In a dry robot hull this part carries a turning camera head of 0.6 kg and the motor that pans it with 0.1 N m. From the pan axis and the tops of the hull's bosses (M3 at (±47, -18) and (±36, 33)), a 25 × 37 × 7 bearing sits from z = 10 to 17, a 12.5 mm slip ring enters from the top with three M2 screws on a 19 mm circle and holds the bearing's inner ring down with its 28 mm flange, the wheel on the bearing has 84 teeth, is 86.2 mm across their tips and turns from z = 11 to 17, and the worm's axis runs along x at y = 50.08, z = 14, on a NEMA 8 motor with its face at x = -23, a 15 mm pilot and M2 threads on a 16 mm square. A felt ring works 5 mm thick under the wheel's hub at z = 8, a 5 mm home sensor stands at (0, -32), the head's M3 screws are driven from below at (±21, ±14), and 100 are made a year.

The distance between bearing and worm sets the backlash, so post and motor lug belong in one piece. I mill it from 6061. The motor's pilot fits a 15.03 mm bore in the lug, which fixes the centre distance without shims.

The plate is 3 mm thick, which leaves the felt its 5 mm. It is cut away between four ears that reach the bosses. The post is 28.6 mm across up to z = 10, where its step carries the bearing's inner ring, and just under 25 above. It ends at z = 16.8, because bearings come up to 0.12 mm narrower than 7: on a post that ended flush at z = 17 the slip ring's flange would land and leave the inner ring that much loose. With the narrowest bearing the flange still clears the post by 0.08 mm, so I mill step and top in one setting and hold the 6.8 mm between them to ±0.05. A 13 mm bore takes the slip ring, and the wall round it has room for the M2 threads.

The lug is 22 mm square and 3 mm thick, and stands directly on the plate. The load on it is small: 0.1 N m at the wheel's 42 mm radius is 2.4 N.

Four 7.5 mm holes let a driver reach the head's screws once the wheel is turned over them. The sensor has its own 5.1 mm hole.

The part in FreeCAD (millimetres):

```python
"""Pan base. A plate with the hollow post for bearing and slip ring, and the motor's lug."""

import math
import FreeCAD as App
import Part
from FreeCAD import Vector

SIDES = (1, -1)  # left, right


def cos(degrees):
    return math.cos(math.radians(degrees))


def ring_of(radius, count, z=0, first=0):
    return [App.Rotation(Vector(0, 0, 1), first + 360 * k / count).multVec(Vector(radius, 0, z)) for k in range(count)]


PITCH = {2: 0.4, 2.5: 0.45, 3: 0.5, 4: 0.7, 5: 0.8, 6: 1, 8: 1.25, 10: 1.5, 12: 1, 16: 1.5, 17: 1, 20: 1, 24: 1.5}
CLEARANCE = {2: 2.4, 2.5: 2.9, 3: 3.4, 4: 4.5, 5: 5.5}
DRILL_POINT = 0.3  # 118 degrees: length of the point over the diameter
PAN_BOSSES = [(side * x, y) for side in SIDES for x, y in ((47, -18), (36, 33))]
MODULE = 1
PAN_TEETH = 84
GEAR_W = 6
WORM_D = 16
WORM_ANGLE = math.degrees(math.asin(MODULE / WORM_D))
FACE_MODULE = MODULE / cos(WORM_ANGLE)
PAN_CENTRES = (WORM_D + FACE_MODULE * PAN_TEETH) / 2
PAN_BEARING, PAN_BEARING_Z, PAN_PLATE_T = (25, 37, 7), 10, 3  # 6805; heights from the pan base's underside
PAN_TOP = PAN_BEARING_Z + PAN_BEARING[2]
POST_TOP = PAN_TOP - 0.2  # bearings come up to 0.12 narrower, and the slip ring's flange must still press on the inner ring
PAN_SENSOR_R, SLIP_RING_D, SLIP_RING_SCREWS = 32, 12.5, ring_of(9.5, 3, z=POST_TOP, first=90)
STEPPER_PILOT_D = 15
STEPPER_SCREWS = [(sx * 8, sy * 8) for sx in SIDES for sy in SIDES]
STEPPER_Z, STEPPER_LUG, STEPPER_LUG_T, STEPPER_PLAY = -23, 22, 3, 0.03  # from the worm's middle; the lug's bore sets the centre distance
PAN_WORM = App.Placement(
    Vector(0, PAN_CENTRES, PAN_TOP - GEAR_W / 2),
    App.Rotation(Vector(0, -1, 0), Vector(0, 0, -1), Vector(1, 0, 0), "ZXY"),
)  # x points to the wheel
CHEEK_SCREWS = [(21, -14), (21, 14)]
DRIVER_WAY_D = 7.5
SENSOR_D = 5


def outline(*corners):
    """A polygon in XY. A corner's third number is its radius."""
    points = []
    for before, corner, after in zip((corners[-1], *corners), corners, (*corners[1:], corners[0])):
        here, radius = Vector(corner[0], corner[1], 0), corner[2]
        back = (Vector(before[0], before[1], 0) - here).normalize()
        ahead = (Vector(after[0], after[1], 0) - here).normalize()
        half_angle = back.getAngle(ahead) / 2
        reach = radius / math.tan(half_angle)
        middle = here + (back + ahead).normalize() * (radius / math.sin(half_angle) - radius)
        points.append((here + back * reach, middle, here + ahead * reach))
    edges = []
    for arc, following in zip(points, points[1:] + points[:1]):
        edges.append(Part.Arc(*arc).toShape())
        edges.append(Part.LineSegment(arc[2], following[0]).toShape())
    return Part.Face(Part.Wire(edges))


def turned(*corners):
    """A turned piece around Z, from corners (r, z)."""
    points = [Vector(r, 0, z) for r, z in corners]
    section = Part.Face(Part.makePolygon(points + points[:1]))
    return section.revolve(Vector(0, 0, 0), Vector(0, 0, 1), 360)


def drilled_depth(size, thread):
    return thread + 2 * PITCH[size]


def bore(diameter, depth, x, y, z):
    """A hole down from z."""
    return Part.makeCylinder(diameter / 2, depth, Vector(x, y, z - depth))


def tapped(size, thread):
    """A blind thread with its drilled end."""
    core, depth = size - PITCH[size], drilled_depth(size, thread)
    return turned(
        (0, 0), (size / 2, 0), (size / 2, -thread), (core / 2, -thread), (core / 2, -depth), (0, -depth - DRILL_POINT * core)
    )


def stepper_lug():
    """Holds a NEMA 8 motor; z is the axis of its worm."""
    lug = Part.makeBox(STEPPER_LUG, STEPPER_LUG, STEPPER_LUG_T, Vector(-STEPPER_LUG / 2, -STEPPER_LUG / 2, STEPPER_Z))
    face_z = STEPPER_Z + STEPPER_LUG_T
    holes = [bore(STEPPER_PILOT_D + STEPPER_PLAY, STEPPER_LUG_T, 0, 0, face_z)]
    holes += [bore(CLEARANCE[2], STEPPER_LUG_T, x, y, face_z) for x, y in STEPPER_SCREWS]
    return lug.cut(holes)


post = PAN_BEARING[0] / 2 - 0.01
half = [(8, -38, 6), (53, -23, 5), (53, -13, 5), (28, -2, 10), (28, 20, 10), (42, 28, 5), (42, 38, 5), (27, 44, 10), (27, 63, 3)]
base = outline(*half, *[(-x, y, r) for x, y, r in reversed(half)]).extrude(Vector(0, 0, PAN_PLATE_T))
base = base.fuse(turned(
    (0, 0), (post + 1.8, 0), (post + 1.8, PAN_BEARING_Z), (post, PAN_BEARING_Z),
    (post, POST_TOP - 0.4), (post - 0.4, POST_TOP), (0, POST_TOP),
))
base = base.fuse(stepper_lug().transformed(PAN_WORM.toMatrix())).removeSplitter()

# the head's screws are driven through these
holes = [bore(DRIVER_WAY_D, PAN_PLATE_T, side * x, y, PAN_PLATE_T) for side in SIDES for x, y in CHEEK_SCREWS]
holes.append(bore(SLIP_RING_D + 0.5, POST_TOP, 0, 0, POST_TOP))
holes += [tapped(2, 5).translated(place) for place in SLIP_RING_SCREWS]
holes += [bore(CLEARANCE[3], PAN_PLATE_T, x, y, PAN_PLATE_T) for x, y in PAN_BOSSES]
holes.append(bore(SENSOR_D + 0.1, PAN_PLATE_T, 0, -PAN_SENSOR_R, PAN_PLATE_T))

result = base.cut(holes).removeSplitter()
Part.show(result)
```
